Please design the seal between a removable wall panel and its ledge in a cleanroom air shower. Behind the panel is filtered air at 375 Pa, which should leave only through the nozzles.

Dimensions are in mm from the panel's middle. The ledge's inner edge is at ±398 across and ±528 up. The panel's folded rim starts at ±421 and ±551, so the seal must lie between the two. The panel stops 2.8 from the ledge, on standoffs 7.1 in diameter. These stand at ±410 across, every 180 from -540 to 540 up, and at 0 and ±205 across, ±540 up. They may be about 2.5 out sideways. Two 5 mm studs pass through at ±310 across, 540 up.

The seal stays on the panel when that is taken off for a filter change. Air is at 5 to 40 °C, and the panel is wiped with isopropanol. Quantity: 800 a year.

A gap of 2.8 mm has to be sealed all round a large panel that is opened again for service. Soft closed-cell foam does this with little force on a thin sheet. I die cut it as one frame, so there are no joints to leak, and bond it to the panel.

The foam is 4 mm thick, which the standoffs limit to a squeeze of (4 - 2.8)/4 = 30%. Foam of 3 mm would be squeezed by only 7% and would leak wherever the panel bows.

The frame measures 840 x 1100 mm outside and is 20 mm wide. That keeps it 1 mm inside the panel's rim and 2 mm from the ledge's inner edge.

The twenty holes for the standoffs are 12 mm across. They leave about 2.5 mm round each standoff for welding errors, and 4 mm of foam on either side to seal. The two stud holes are 5.5 mm.

The model, in build123d:

```python
"""Panel gasket."""

from build123d import *

HEIGHT = 2180
ROOM_D = 860
BASE_H = 55
Y_ROOM = ROOM_D / 2
CLEAR = {3: 3.4, 4: 4.5, 5: 5.5, 6: 6.6, 8: 9}
STUD = 5  # the largest flush stud that clinches in a sheet of 1
LEDGE_W = 32
SEAMS = (BASE_H + LEDGE_W, 560, 1680, 1986, HEIGHT - LEDGE_W)  # middles of the ledge strips
COVER_GAP, SCREW_INSET, SCREW_ROW = 1, 20, (-205, 0, 205)
Y_SCREWS = Y_ROOM - SCREW_INSET
LOWER, MIDDLE, UPPER = range(3)
COVER_H = [b - a - 2 * COVER_GAP for a, b in zip(SEAMS, SEAMS[1:4])]
SIDE_SCREWS = {MIDDLE: 7, UPPER: 2}
HANGER_PITCH = 620
GASKET_T, GASKET_W, GASKET_HOLE = 4, 20, 12


def corners(size, at=(0, 0)):
    """The four corners of a rectangle."""
    return [(at[0] + i * size[0] / 2, at[1] + j * size[1] / 2) for j in (-1, 1) for i in (-1, 1)]


def pair(pitch, at=(0, 0)):
    return [(at[0] + i * pitch / 2, at[1]) for i in (-1, 1)]


def block(size, z0, z1, at=(0, 0), r=0, mode=Mode.ADD):
    """A rectangle, with corners of radius r, extruded from z0 to z1."""
    with BuildSketch(Plane((*at, z0))) as outline:
        RectangleRounded(*size, r) if r else Rectangle(*size)
    extrude(outline.sketch, amount=z1 - z0, mode=mode)


def holes(points, d, plane=Plane.XY, reach=5):
    """Holes that reach so far to each side of a plane."""
    with Locations(plane), Locations(*points):
        Cylinder(d / 2, 2 * reach, mode=Mode.SUBTRACT)


def opening(size, at=(0, 0), r=0, reach=5):
    block(size, -reach, reach, at, r, Mode.SUBTRACT)


def top_row(cover):
    return COVER_H[cover] / 2 + COVER_GAP - SCREW_INSET


def cover_screws(cover):
    """Screws of a cover, from its middle. The lower cover, which the suction draws shut, has four thumb screws."""
    top = top_row(cover)
    if cover == LOWER:
        return corners((2 * SCREW_ROW[-1], 2 * top))
    count = SIDE_SCREWS[cover]
    sides = [(y, top * (2 * k / (count - 1) - 1)) for y in (-Y_SCREWS, Y_SCREWS) for k in range(count)]
    return sides + [(y, z) for z in (-top, top) for y in SCREW_ROW]


def cover_hangers(cover):
    return pair(HANGER_PITCH, (0, top_row(cover)))


cover = MIDDLE

size = Vector(2 * Y_SCREWS, COVER_H[cover] + 2 * (COVER_GAP - SCREW_INSET))
with BuildPart() as part:
    block((size.X + GASKET_W, size.Y + GASKET_W), 0, GASKET_T, r=2)
    opening((size.X - GASKET_W, size.Y - GASKET_W), r=2)
    holes(cover_screws(cover), GASKET_HOLE)
    holes(cover_hangers(cover), CLEAR[STUD])

result = part.part
```
